- Joins a wire feeler to the leaf of a small switch on a robot; 48 a year, fitted by hand.
- The leaf is 4 mm wide, 0.3 mm thick and 18.3 mm long from its hinge. It can't be drilled or soldered, as the switch is plastic.
- The wire is 0.6 mm spring steel. Its root is a hairpin flat on the leaf, with legs 2.4 mm apart between centres. The closed bow lies toward the hinge, from 5.5 to 6.7 mm; the short leg ends at 17.2 mm.
- The switch's plunger bears on the leaf's other face, from 4.4 to 7 mm from the hinge. The ferrule must stay clear of it, and lies from 7.7 to 17.7 mm.
- A heat-shrink tube of 4.8 mm bore goes over the joint afterwards.
- A caught feeler can be pulled with 5 N, at which the robot's tyres slip. It must not come out.

With no holes and no solder allowed, I crimp the joint. Brass C260 folds sharply and stays where it is pressed. I cut it by laser from 0.2 mm shim and fold it into an open channel, 4.2 mm wide inside for the 4 mm leaf and 10 mm long.

The channel slides on the leaf and the hairpin is pushed in. Then the two sides are pressed down: each slopes in from the leaf's edge, wraps its leg of wire, and curls down between the legs until it stands on the leaf. The gap there is 1.8 mm, enough for both curls.

The curls do the holding. When the feeler is pulled, the hairpin's closed bow runs against them, so it can't leave the ferrule. The ferrule itself stays on the plain leaf only by the crimp's grip, which is to be tested at 5 N. Crimped, the ferrule is 4.6 mm wide, which still passes into the 4.8 mm tube.

CAD program (CadQuery, mm):

```python
"""Whisker ferrule. As crimped, with the leaf's middle on the x axis; x = 0 is the end toward the hinge, 7.7 mm from it, and the wire lies on the leaf's +y face. The curls stand in the hairpin's way, so that the whisker can't be drawn out."""

import math
import cadquery as cq

LEAF_T = 0.3
WHISKER_D = 0.6
HAIRPIN_R = 1.2
WHISKER_OUT = (LEAF_T + WHISKER_D) / 2
SLEEVE_L = 10
FERRULE_T, FERRULE_R, FERRULE_W, FERRULE_TUCK = 0.2, 0.2, 4.2, 30  # an open brass channel under the sleeve; its wings are crimped round the hairpin's legs
FERRULE_FLOOR = FERRULE_W - 2 * FERRULE_R
WING_RUN, WING_RISE, WING_STEP = FERRULE_FLOOR / 2 - HAIRPIN_R, WHISKER_OUT + LEAF_T / 2 - FERRULE_R, WHISKER_D / 2 - FERRULE_R
WING_L = math.sqrt(WING_RUN ** 2 + WING_RISE ** 2 - WING_STEP ** 2)
WING_SLOPE = math.degrees(math.atan2(WING_RISE, WING_RUN) + math.atan2(WING_STEP, WING_L))
CURL_TURN = WING_SLOPE + 90 + FERRULE_TUCK


def crimp_section(out):
    """Half the section within a line that runs this far outside the ferrule's inner face; it curls down between the hairpin's legs."""
    def bend(angle):
        a, r = math.radians(angle), FERRULE_R + out
        return FERRULE_R - LEAF_T / 2 + r * math.cos(a), FERRULE_FLOOR / 2 + r * math.sin(a)

    def curl(angle):
        a, r = math.radians(angle), WHISKER_D / 2 + out
        return WHISKER_OUT + r * math.cos(a), HAIRPIN_R + r * math.sin(a)

    end = curl(WING_SLOPE - CURL_TURN)
    return (
        cq.Workplane("YZ")
        .moveTo(-LEAF_T / 2 - out, 0)
        .lineTo(-LEAF_T / 2 - out, FERRULE_FLOOR / 2)
        .threePointArc(bend((180 + WING_SLOPE) / 2), bend(WING_SLOPE))
        .lineTo(*curl(WING_SLOPE))
        .threePointArc(curl(WING_SLOPE - CURL_TURN / 2), end)
        .lineTo(LEAF_T / 2, end[1])
        .lineTo(LEAF_T / 2, 0)
        .close()
    )


outside, inside = crimp_section(FERRULE_T), crimp_section(0)
ferrule = (
    outside.extrude(SLEEVE_L)
    .cut(inside.extrude(SLEEVE_L))
    .mirror("XY", union=True)
)

result = ferrule
```
